Connect one face of an LR44 cell to a soldered wire of 0.6 mm outside diameter, in a toy that shakes at 153 Hz. The current is 0.1 A, and 0.22 A with the motor stalled. Each toy uses two, so 400,000 a year.

The cell stands on edge and is pushed in from below. Measure outward and upward from its centre:
- its face is 2.7 mm out
- a plastic perch, 1.25 mm thick, is centred 5.3 mm out, with a rounded top 6.6 mm up
- cheeks on both sides of the perch leave 4.4 mm between them; their inner edges, 3 mm out, guide the cell
- below 0.4 mm up, the well's wall has its inner face 4.6 mm out
- the well's floor is 3.2 mm down, with a mouth 5.7 mm wide for the cell
- a cover closes the space 7.0 mm up, and 7.5 mm out at the cell's centre height

Press on the cell with 0.5 to 0.8 N. A cell that goes in tilted must not catch or crush the spring. The wire is soldered on the side away from the cell.

The perch and the cover can hold the contact between them, so it is a hairpin that hangs astride the perch and needs no fastener. It is 1.45 mm wide inside, for the 1.25 mm perch, and 4 mm wide between the cheeks.

It is cut and bent from 0.2 mm phosphor bronze in a progressive die, then nickel plated. Its shape here is the loaded one, with the knee on the middle of the cell's face. The die bends the free leaf further in, so that the cell pushes the knee back 0.65 mm for about 0.8 N. At the crown, 6.7 mm above, the stress is 0.8 × 6.7 / 0.0267 = 200 MPa, modest for spring-hard strip.

Below the knee, a 2.9 mm tip slopes away from the cell at 30°. It is a ramp on which a tilted cell pushes the leaf aside. On the outer side a 2 mm tail leans out 35°, with a 0.8 mm eye for the wire.

The part in build123d (millimetres):

```python
"""Cell contact.

The origin is the middle of the strip at the lower end of its back, 6.1 mm out and 2.1 mm up from the cell's centre; y points outward and z up.
CELL_Z, CELL_STOP_Z, ROOF_Z and CONTACT_TOP are heights above the ground on which the toy stands.
"""

import math
from build123d import *

GAP = 0.2  # over the cell and over the contact, which the cover must not clamp
CELL_D = 11.6
CELL_H = 5.4
CELL_Z = 12.6
WELL_WALL_Y = 5.3
CELL_STOP_Z = CELL_Z + CELL_D / 2 + GAP
ROOF_Z = CELL_STOP_Z + 1  # the cover's ceiling, which keeps the contacts down
CONTACT_T, CONTACT_W, CONTACT_R, CONTACT_GAP, CONTACT_CORNER = 0.2, 4, 0.6, 1.45, 0.5
CONTACT_TOP = ROOF_Z - GAP
CONTACT_TAIL, CONTACT_BACK, CONTACT_SHOULDER, CONTACT_TIP = 2, 3.9, 0.25, 2.9  # straight lengths
TAIL_ANGLE, TIP_ANGLE = 35, 30  # the tip is a gentle ramp for the cell, and its end stays behind the cheeks
SOLDER_HOLE_D = 0.8


def contact_path():
    """The contact from its solder tail to its tip as (straight length, bend after it); the leaf's knee bears on the cell's middle."""
    r = CONTACT_R + CONTACT_T / 2
    inward = WELL_WALL_Y - CONTACT_GAP / 2 - CONTACT_T - CELL_H / 2
    down = CONTACT_TOP - CONTACT_T - CONTACT_R - CONTACT_SHOULDER - CELL_Z
    lean = math.radians(8)
    for _ in range(5):
        lean = math.atan2(inward - 2 * r * (1 - math.cos(lean)), down - 2 * r * math.sin(lean))
    leaf = (down - 2 * r * math.sin(lean)) / math.cos(lean)
    lean = math.degrees(lean)
    return [(CONTACT_TAIL, -TAIL_ANGLE), (CONTACT_BACK, 90), (CONTACT_GAP - 2 * CONTACT_R, 90), (CONTACT_SHOULDER, -lean), (leaf, lean + TIP_ANGLE), (CONTACT_TIP, 0)]


def contact_line():
    """The middle of the strip in (y, z), from the lower end of its back: points on its straights and on its bends."""
    r = CONTACT_R + CONTACT_T / 2
    at, way, runs = Vector(0, 0), Vector(0, 1).rotate(Axis.Z, TAIL_ANGLE), []
    for length, angle in contact_path():
        runs.append([at, at := at + way * length])
        if angle:
            centre = at + way.rotate(Axis.Z, math.copysign(90, angle)) * r
            runs.append([centre + (at - centre).rotate(Axis.Z, angle * share) for share in (0, 0.5, 1)])
            at, way = runs[-1][-1], way.rotate(Axis.Z, angle)
    return [[point - runs[2][0] for point in run] for run in runs]


runs = contact_line()
tail_end, tail_root = runs[0]
with BuildPart() as contact:
    with BuildSketch(Plane.YZ):
        with BuildLine():
            for run in runs:
                Line(*run) if len(run) == 2 else ThreePointArc(*run)
        trace(line_width=CONTACT_T)
    extrude(amount=CONTACT_W / 2, both=True)
    for end in (tail_end, runs[-1][-1]):
        face = contact.faces().sort_by_distance((0, end.X, end.Y))[0]
        fillet(face.edges().sort_by(SortBy.LENGTH)[:2], CONTACT_CORNER)
    eye = (tail_end + tail_root) / 2
    with Locations(Pos(0, eye.X, eye.Y) * Rot(90 + TAIL_ANGLE, 0, 0)):
        Cylinder(SOLDER_HOLE_D / 2, 2 * CONTACT_T, mode=Mode.SUBTRACT)

result = contact.part
```
